The electronics of a 24 V plough robot share one sealed housing above the battery. Design its floor and two side walls. Other pieces close front, rear and top.

Datum: middle of the underside, x forward, y left.
- A flat rim joins the top edges at 90 mm height. It is 400 × 340 mm outside.
- Fixing points on the floor: two drivers, 105 × 80 mm, at y = ±98 (their bases reach y = ±143); board, 128 × 88 mm, at (92, 0); contactor, 64 mm apart across, at (−130, 10); fuse block, 72 mm apart lengthwise, at (−38, 0); diode, 56 mm apart lengthwise, at (−118, −63).
- Four rubber mounts beneath, at (±140, ±95), with M6 threads.
- M16 cable entries 57 mm up: right side x = −112, left side x = −90.
- Contents weigh about 2 kg, shake, and give off heat.
- Melt water outside; no leaks.
- 200 a year.

Floor and sides in one piece save the two long seams at the foot of the walls. A single sheet is laser-cut and folded up twice to a U, with no tooling. The sheet is 2 mm 5052-H32. It bends at a 2 mm radius without cracking, welds to the other walls, resists salt and spreads the drivers' heat.

The drivers set the width. Their bases end 143 mm from the middle and the bends begin at 146 mm, so the box is 300 mm wide outside. At 360 mm long it leaves room at both ends for gland nuts and bent leads. The walls rise to 90 mm, where the rim lies on them.

The floor has fourteen 4 mm holes for studs, four of 4.2 mm for the board's standoffs and four of 6 mm for the mounts' studs. Each is shut by a clinched stud or a blind standoff, so none leaks. Each side wall has one 16.2 mm hole for its gland.

CAD program (CadQuery, mm):

```python
"""Box. Floor and sides; origin in the middle of its underside. Each hole in the floor is shut by a clinched stud or a blind standoff."""

import cadquery as cq

SHEET = 2
STANDOFF_HOLE = {3: 4.2, 4: 7.1}
RUN = 0.2
POLE_YS = (45, -32)
STRAP_XS = (-100, 180)
STRAP_MOUNT_Y = 95
BOX_X = 40
BOX = (360, 300, 92)
LOW, HIGH = 22, 57  # the two rows of glands above the box's underside
GLANDS = {  # wall, place along it, height, thread
    "rear right motor": ("rear", -95, LOW, 20), "rear left motor": ("rear", 95, LOW, 20), "minus": ("rear", POLE_YS[1], HIGH, 16),
    "plus": ("rear", 10, HIGH, 16), "front right motor": ("front", -95, LOW, 20), "front left motor": ("front", 95, LOW, 20),
    "socket": ("right", -112, HIGH, 16), "charge": ("rear", -63, LOW, 12), "chopper": ("left", -90, HIGH, 16),
    "stop": ("rear", -70, HIGH + 14, 12), "aerial": ("rear", 63, LOW, 12), "actuator": ("front", -28, HIGH, 12), "light": ("front", 28, HIGH, 12)}
PORTS = {**GLANDS, "vent": ("front", 0, LOW, 12)}
DRIVER_Y = 98
DRIVER_HOLES = (105, 80)
CONTACTOR_AT, CONTACTOR_HOLES = (-130, 10), 64
FUSES_AT = (-38, 0)
FUSE_HOLES = 72
DIODE_AT = (-118, -63)
DIODE_HOLES = 56
BOARD_AT = (92, 0)
BOARD_HOLES = (128, 88)


def grid(a, b, centre=(0, 0)):
    return [(centre[0] + i * a / 2, centre[1] + j * b / 2) for i in (-1, 1) for j in (-1, 1)]


BOX_STUDS = [*(p for s in (-1, 1) for p in grid(*DRIVER_HOLES, (0, s * DRIVER_Y))),
             *((CONTACTOR_AT[0], CONTACTOR_AT[1] + s * CONTACTOR_HOLES / 2) for s in (-1, 1)),
             *((x + s * apart / 2, y) for (x, y), apart in ((FUSES_AT, FUSE_HOLES), (DIODE_AT, DIODE_HOLES)) for s in (-1, 1))]
BOBBINS = [(x, s * STRAP_MOUNT_Y) for x in STRAP_XS for s in (-1, 1)]


def holes(places, d):
    """Through holes in the floor."""
    return cq.Workplane("XY").pushPoints(places).circle(d / 2).extrude(SHEET)


def ports(wall, s):
    """The holes for one wall's glands."""
    places = [(along, height, d) for side, along, height, d in PORTS.values() if side == wall]
    cut = cq.Workplane("XZ", origin=(0, s * BOX[1] / 2, 0))
    for along, height, d in places:
        cut = cut.moveTo(along, height).circle((d + RUN) / 2)
    return cut.extrude(s * SHEET)


half, length = BOX[1] / 2 - 2 * SHEET, BOX[0]
outer, inner = BOX[1] / 2, BOX[1] / 2 - SHEET
bend, top = 2 * SHEET, BOX[2] - SHEET

# floor and sides, bent with an inner radius of one sheet
box = (
    cq.Workplane("YZ")
    .moveTo(-outer, top)
    .lineTo(-outer, bend)
    .tangentArcPoint((-half, 0), relative=False)
    .lineTo(half, 0)
    .tangentArcPoint((outer, bend), relative=False)
    .lineTo(outer, top)
    .lineTo(inner, top)
    .lineTo(inner, bend)
    .tangentArcPoint((half, SHEET), relative=False)
    .lineTo(-half, SHEET)
    .tangentArcPoint((-inner, bend), relative=False)
    .lineTo(-inner, top)
    .close()
    .extrude(length / 2, both=True)
)

box = (
    box.cut(holes(BOX_STUDS, 4))
    .cut(holes(grid(*BOARD_HOLES, BOARD_AT), STANDOFF_HOLE[3]))
    .cut(holes([(x - BOX_X, y) for x, y in BOBBINS], 6))
)
for name, s in (("right", -1), ("left", 1)):
    box = box.cut(ports(name, s))

result = box
```
